To correct a beam spot that is not round, an electron microscope has two tiers of four small coils, the second tier turned by 45° to the first. They sit in air round a 10 mm vacuum tube, in a plastic former inside a 30 mm bore; the tiers are centred 6.5 mm and 16 mm above the former's foot, and the coils' pockets, cut to suit them, have flat floors 7.5 mm from the beam axis. Each coil points at the beam and gives 15 ampere-turns at 0.06 A, and 640 are needed a year.

The current is small, so the ampere-turns come from many turns of thin wire: 15 / 0.06 = 250 turns of 0.16 mm. Self-bonding copper wire is wound on a mandrel and needs no bobbin, which would use up much of so small a coil.

A round coil suits a round pocket, which a plain cutter makes from outside the former. The tiers are 9.5 mm apart, so an outside diameter of 7.8 mm leaves 1.7 mm of height between them.

The coil is 5 mm long. From its floor at 7.5 mm it ends 12.5 mm from the axis, and its outer rim reaches 13.1 mm, inside the bore's 15 mm radius with room for the leads.

The 3 mm hole is the mandrel's. The section left is 2.4 × 5 = 12 mm², of which the copper takes 5 mm² (250 × 0.020).

The model, in build123d:

```python
"""Stigmator coil."""

from functools import cache
from math import hypot
from build123d import *

HERE = Location()
STIGMATOR_COIL_D = 8
SMALL_COIL_T = 5


def outline(points, plane=Plane.XY):
    """A sketch through (u, v) or (u, v, corner radius)."""
    with BuildSketch(plane) as sketch:
        with BuildLine():
            Polyline(*[p[:2] for p in points], close=True)
        make_face()
        for r in sorted({p[2] for p in points if len(p) > 2}):
            fillet([v for v in sketch.vertices() if any(p[2:] == (r,) and hypot(v.X - p[0], v.Y - p[1]) < 1e-4 for p in points)], r)
    return sketch.sketch


def revolved(points, at=HERE, mode=Mode.ADD):
    """A profile of (radius, z) turned about z."""
    with Locations(at):
        add(Solid.revolve(outline(points, Plane.XZ).face(), 360, Axis.Z), mode=mode)


def stepped(z0, *steps, hole=0, edge=0, at=HERE):
    """A turned shape from z0 through steps of (diameter, up to z), with both ends chamfered by edge."""
    points, z = [], z0
    for d, to in steps:
        points, z = points + [(d / 2, z), (d / 2, to)], to
    if edge:
        (r0, _), (r1, _) = points[0], points[-1]
        points = [(r0 - edge, z0), (r0, z0 + edge), *points[1:-1], (r1, z - edge), (r1 - edge, z)]
    revolved([(hole / 2, z0), *points, (hole / 2, z)], at)


@cache
def make_stigmator_coil():
    with BuildPart() as coil:
        stepped(0, (STIGMATOR_COIL_D - 0.2, SMALL_COIL_T), hole=3)
    return coil.part


result = make_stigmator_coil()
```
